Background: an orbital shaker's load swings round and tries to tip the machine. This plate carries the feet and puts weight low down.

Places are from the housing's middle, y to the rear.
- It lies under a floor pan that spans x = ±136.5, y = -151 to 170.
- Feet: 12 mm high with M6 x 8 studs, at x = ±116, y = -103 and 137. Each may carry 210 N.
- Four M6 x 25 screws pass up through plate and 2 mm pan into a 12 mm thick tapped frame, at (56, 58), (56, -42), (-68, 104) and (-68, -88).
- Two M3 screws from above hold a power supply, at (-80, 146) and (60, 146).
- A motor guard hangs 18 mm below the pan, at x = -134 to -30, y = -71 to 79. Keep 3 mm from its sides, and keep it 3 mm off the bench.
- Mass: at least 4 kg.
- 1,000 a year.

The job is weight in a flat space, so I use plain S235 steel plate, laser-cut and painted. No bends are needed.

Thickness follows from three things. The foot studs are 8 mm long and want thread over their full length. The guard hangs 18 mm below the pan, so 12 mm feet and a 10 mm plate leave it 4 mm above the bench. And the M6 x 25 screws, after 10 mm of plate and 2 mm of pan, still fill the frame's 12 mm of thread.

The outline is 262 x 287 mm. The guard's bay is open at the left edge, because the guard reaches past the plate there, and has 3 mm of play on its other sides. What remains weighs 590 cm³ x 7.85 = 4.6 kg. All corners have an 8 mm radius.

The feet and the supply get M6 and M3 threads, drilled and tapped. The frame screws pass through 7 mm holes.

The part in OpenSCAD (millimetres):

```openscad
// Base plate. Its weight keeps the feet down under the load's swing; the guard hangs in its bay.

$fn = 96;

base_w = 262;
base_front = -119;
base_back = 168;
base_t = 10;
base_r = 8;
base_play = 3;
feet = [for (x = [-116, 116], y = [-103, 137]) [x, y]];
guard_x = -82;
guard_y = 4;
guard_w = 104;
guard_l = 122;
guard_lip = 14;
supply_at = [-10, 146];
supply_pitch = 140;
supply_screws = [for (side = [-1, 1]) supply_at + [side * supply_pitch / 2, 0]];
drive_y = 8;
frame_screws = [for (p = [[56, 50], [-68, 96]], side = [-1, 1]) [p[0], side * p[1]]];
eps = 0.01;

module outline() {
    // Round inner and outer corners alike
    offset(r = base_r) offset(r = -2 * base_r) offset(delta = base_r)
        difference() {
            translate([-base_w / 2, base_front])
                square([base_w, base_back - base_front]);
            translate([guard_x, guard_y])
                square([guard_w + 2 * base_play, guard_l + 2 * (guard_lip + base_play)], center = true);
        }
}

module holes(places, d) {
    for (p = places)
        translate([p[0], p[1], -eps])
            cylinder(d = d, h = base_t + 2 * eps);
}

module base() {
    difference() {
        linear_extrude(height = base_t) outline();
        holes(feet, 6);
        holes(supply_screws, 3);
        translate([0, drive_y, 0]) holes(frame_screws, 7);
    }
}

base();
```
